- Carries two folding blades on top of a drone motor.
- Datum: motor axis, z = 0 on the motor's top face; blades hinge at x = ±25.5 mm.
- Motor: 6 mm shaft end standing 4.8 mm high, with a 14 mm collar 1 mm thick round its foot. M3 × 10 cap screws on a 20 mm circle, on the X and Y axes; 5.9 mm of thread below.
- Each hinge: M4 bolt from above, tip at z = 0.55, clamping a 5.95 mm sleeve whose lower end is at z = 5.5. A 14 mm washer lies over the hub at z = 6.15 and must be pressed up by an 8 × 1.5 O-ring.
- Each blade pulls outwards with 1.7 kN; a tie above takes half.
- 108 N lift, 3.1 N m. Rain and pesticide. 20,000 a year.

A hub that fails throws a blade, so I mill it from 6061-T6 flat bar, all holes in one set-up, and anodise it.

Each hinge pad is 13.6 mm across and 6 mm high. The sleeve stands in a recess 6.15 mm wide and 0.5 mm deep, which holds it in line before the bolt goes in; the bolt then has almost 5 mm of thread. The O-ring's groove is 1 mm deep, so the ring is squeezed by 0.35 mm under the washer.

Between the pads runs a 2 mm flange with a rib up to 5.2 mm. The weakest section is at a screw hole on the X axis, about 48 mm². Half a blade's pull, 850 N, puts 18 MPa of direct tension there and leaves plenty for bending. A cross lug carries the other two screws.

Screw heads sit at 4.2 mm, which puts 5.8 mm of each screw into the motor. The 6.03 mm bore centres on the shaft, and a recess clears the collar.

CAD program (build123d, mm):

```python
"""Hub."""

import math
from build123d import *

COLLAR_D = 14
COLLAR_T = 1
COLLAR_SEAT_D, COLLAR_SEAT_H = COLLAR_D + 0.5, COLLAR_T + 0.2
PIVOT_R = 25.5
PIVOTS = (PIVOT_R, -PIVOT_R)
HUB_H, HUB_PAD_R, HUB_FLANGE_H, HUB_FLANGE_HALF, HUB_RIB_H, HUB_WAIST = 6, 6.8, 2, 9, 5.2, 4.4
HUB_PCD, HUB_SEAT_H, HUB_LUG_L, HUB_LUG_W, HUB_CORNER = 20, 4.2, 28, 9, 2.2  # hub face: 4 x M3 on a 20 mm circle
HUB_BORE, HUB_DISH_D, HEAD_SEAT_D, HUB_STEP = 6.03, 10, 6.2, 0.4
SLEEVE_D = 5.95
O_RING_BORE, O_RING_CORD, O_RING_SQUEEZE, O_RING_GROOVE_W, HINGE_PLAY = 8, 1.5, 0.35, 2, 0.15
O_RING_R, O_RING_GROOVE_H = (O_RING_BORE + O_RING_CORD) / 2, O_RING_CORD - O_RING_SQUEEZE - HINGE_PLAY
BOLT_D = 4
SLEEVE_SEAT_D, SLEEVE_SEAT_H = SLEEVE_D + 0.2, 0.5  # each sleeve stands in a recess of the hub and locates the tie above by a recess in that
UP, DOWN = (Align.CENTER, Align.CENTER, Align.MIN), (Align.CENTER, Align.CENTER, Align.MAX)


def polar(r, angle):
    return r * math.cos(math.radians(angle)), r * math.sin(math.radians(angle))


HUB_SCREWS = [polar(HUB_PCD / 2, 90 * k) for k in range(4)]


def ring(outside, bore, height):
    with BuildPart() as part:
        Cylinder(outside / 2, height, align=UP)
        Hole(bore / 2)
    return part.part


def tapered_slot(inner, outer):
    """Two circles on the X axis, each (x, radius), and what lies between their tangents."""
    (x0, r0), (x1, r1) = inner, outer
    angle = math.degrees(math.acos((r0 - r1) / (x1 - x0)))
    with BuildSketch() as plan:
        with BuildLine():
            near = CenterArc((x0, 0), r0, angle, 360 - 2 * angle)
            far = CenterArc((x1, 0), r1, -angle, 2 * angle)
            Line(near @ 1, far @ 0)
            Line(far @ 1, near @ 0)
        make_face()
    return plan.sketch


def hub_plan(half, end):
    """Outline of the hub: two pads, the arms between them, half wide at the middle, and the cross lug."""
    with BuildSketch() as plan:
        x, y = polar(end, 90 - math.degrees(math.asin((half - end) / PIVOT_R)))
        with BuildLine():
            for s in (-1, 1):
                Polyline((-PIVOT_R - x, s * y), (0, s * half), (PIVOT_R + x, s * y))
                ThreePointArc((s * (PIVOT_R + x), y), (s * (PIVOT_R + end), 0), (s * (PIVOT_R + x), -y))
        make_face()
        RectangleRounded(HUB_LUG_W, HUB_LUG_L, HUB_CORNER)
        fillet([v for v in plan.vertices() if abs(v.X) < HUB_LUG_W and abs(v.Y) < HUB_FLANGE_HALF], HUB_CORNER)
    return plan.sketch


def hub_pocket():
    return tapered_slot((HUB_PCD / 2, HEAD_SEAT_D / 2 + 0.2), (PIVOT_R - HUB_PAD_R - 4.5, 4))


with BuildPart() as part:
    extrude(hub_plan(HUB_FLANGE_HALF, HUB_PAD_R + 2 * HUB_STEP), amount=HUB_FLANGE_H)
    extrude(hub_plan(HUB_WAIST, HUB_PAD_R + HUB_STEP), amount=HUB_RIB_H)
    with PolarLocations(PIVOT_R, 2):
        Cylinder(HUB_PAD_R, HUB_H, align=UP)
        Cylinder(BOLT_D / 2, HUB_H, align=UP, mode=Mode.SUBTRACT)
    with Locations(*[(x, 0, HUB_H) for x in PIVOTS]):
        Cylinder(SLEEVE_SEAT_D / 2, SLEEVE_SEAT_H, align=DOWN, mode=Mode.SUBTRACT)
    with Locations(*[(x, 0, HUB_H - O_RING_GROOVE_H) for x in PIVOTS]):
        add(ring(2 * O_RING_R + O_RING_GROOVE_W, 2 * O_RING_R - O_RING_GROOVE_W, O_RING_GROOVE_H), mode=Mode.SUBTRACT)
    with BuildSketch(Plane.XY.offset(HUB_SEAT_H)):
        with PolarLocations(0, 2):
            add(hub_pocket())
        with Locations(*HUB_SCREWS[1::2]):
            Circle(HEAD_SEAT_D / 2)
        Circle(HUB_DISH_D / 2)
    extrude(amount=HUB_H, mode=Mode.SUBTRACT)
    with Locations(*HUB_SCREWS):
        Hole(3.4 / 2)
    Hole(HUB_BORE / 2)
    Cylinder(COLLAR_SEAT_D / 2, COLLAR_SEAT_H, align=UP, mode=Mode.SUBTRACT)
    chamfer(part.edges().filter_by(GeomType.CIRCLE).filter_by(lambda e: abs(e.radius - HUB_BORE / 2) < 0.001).sort_by(Axis.Z)[0], 0.3)

result = part.part
```
